Needed: the side board of a small drawer that catches ground coffee. Heights are from the drawer's lower edge.

- The drawer is 93 mm wide, 109 mm long and 43 mm high outside. It slides on the lower edges of its four boards, between walls 95 mm apart.
- Front and back boards are 10 mm thick. Their fingers stand at 0 to 9, 16 to 23 and 30 to 43 mm, with each cut flank 0.05 mm under size.
- The bottom is a 4 mm panel, 80 × 96 mm, centred in the drawer, with its underside 4 mm up. It must be held without nails.
- Whatever holds the panel must not show from outside.
- The inside touches dry food.
- Two a drawer, 40,000 a year.

I use a cherry board, 109 × 43 × 10 mm, sawn and routed and left bare, so there is no varnish against the coffee. Each end has three slots, 10 mm deep, for the fingers of the front and back. Two fingers are left between them and show through those boards. The slots have 0.05 mm extra on each flank for glue.

The panel sits in a groove 4.2 mm wide and 4 mm deep, starting 4 mm up. The panel's edge is 6.5 mm from the outer face, so it enters by 3.5 mm and has 0.5 mm of play. Behind the groove 6 mm of wood remains.

The groove can run the whole length, which is the simplest cut: at both ends it runs out into the lowest slot, which the neighbour's finger fills.

The part in FreeCAD (millimetres):

```python
"""Drawer side."""

import FreeCAD as App
import Part
from FreeCAD import Vector

BOX, WALL_T = 123, 14
GLUE = 0.05  # off each flank of a finger
DRAWER_H = 43
DRAWER_T = 10
DRAWER_L = BOX - WALL_T
DRAWER_STEPS = (0, 9, 16, 23, 30, DRAWER_H)  # where its fingers change
GROOVE_Z = 4
GROOVE_W = 4.2
GROOVE_DEPTH = 4
DRAWER_BANDS = list(zip(DRAWER_STEPS, DRAWER_STEPS[1:]))
DRAWER_SIDE_SLOTS = DRAWER_BANDS[::2]


def fingered(length, height, thick, left, right):
    """A board on edge with its grain along X, and finger slots as deep as it is thick."""
    board = Part.makeBox(length, thick, height, Vector(-length / 2, -thick / 2, 0))
    for way, slots in ((-1, left), (1, right)):
        for low, high in slots:
            slot = Part.makeBox(
                thick,
                thick,
                high - low + 2 * GLUE,
                Vector(way * (length - thick) / 2 - thick / 2, -thick / 2, low - GLUE),
            )
            board = board.cut(slot)
    return board


length = DRAWER_L
slots = DRAWER_SIDE_SLOTS
groove = DRAWER_L

board = fingered(length, DRAWER_H, DRAWER_T, slots, slots).cut(
    Part.makeBox(groove, GROOVE_DEPTH, GROOVE_W, Vector(-groove / 2, -DRAWER_T / 2, GROOVE_Z))
)

result = board
Part.show(result)
```
